- A handhold on top of an excavator's bonnet, for someone steadying himself during service.
- It stands on 2 mm steel sheet, crowned to a radius of 3,000 mm. Two 90 mm backing discs lie under the sheet, their centres 216 mm apart.
- It must take a gloved hand and a pull of 1 kN in any direction.
- Rain, mud and sun.
- Needed: 600 a year.

The sheet is the weak member here, so the handle must bring its load down over the two backing discs. I make it a square bridge with its feet centred 108 mm either side of the middle, welded to the sheet.

It is laser cut in one piece from 25 mm S355 plate. A bent rod would need separate feet to spread its load, whereas here the legs simply widen toward the sheet, to 35 mm. Their undersides are cut to the 3,000 mm crown, so they sit without a gap for the weld.

The opening is 58 mm high and at least 174 mm wide, enough for a glove. The grip is 24 × 25 mm. A 1 kN pull at its middle makes at most 50 Nm over 200 mm, about 22 MPa, so the hand sets the size and not the strength. The upper corners are rounded, 4 mm outside and 6 mm inside. Left square as cut, the grip's four long edges could cut a bare hand in a hard pull. So all four are ground to a 3 mm radius, which runs on down the legs to the sheet, before the handle is welded on.

The model, in FreeCAD:

```python
"""Bonnet handle."""

import FreeCAD as App
import Part
from FreeCAD import Vector

DOME_R = 3000
HANDLE_FOOT = 108

half = [(HANDLE_FOOT - 21, 58), (HANDLE_FOOT - 17, -9), (HANDLE_FOOT + 19, -9), (HANDLE_FOOT + 4, 82)]
nodes = half + [(-x, z) for x, z in reversed(half)]

dome = Part.makeCylinder(DOME_R, 25, Vector(0, 12.5, -DOME_R), Vector(0, -1, 0))

outline = Part.makePolygon([Vector(x, 12.5, z) for x, z in nodes + nodes[:1]])
handle = Part.Face(outline).extrude(Vector(0, -25, 0))

inner_corners = [
    e for e in handle.Edges if abs(e.CenterOfMass.y) < 1 and abs(e.CenterOfMass.z - 58) < 1
]
handle = handle.makeFillet(6, inner_corners)

outer_corners = [
    e for e in handle.Edges if abs(e.CenterOfMass.y) < 1 and abs(e.CenterOfMass.z - 82) < 1
]
handle = handle.makeFillet(4, outer_corners)

# the grip's long edges; the radius runs on down the legs
grip_edges = [e for e in handle.Edges if abs(e.CenterOfMass.x) < 1]
handle = handle.makeFillet(3, grip_edges)

result = handle.cut(dome)
Part.show(result)
```
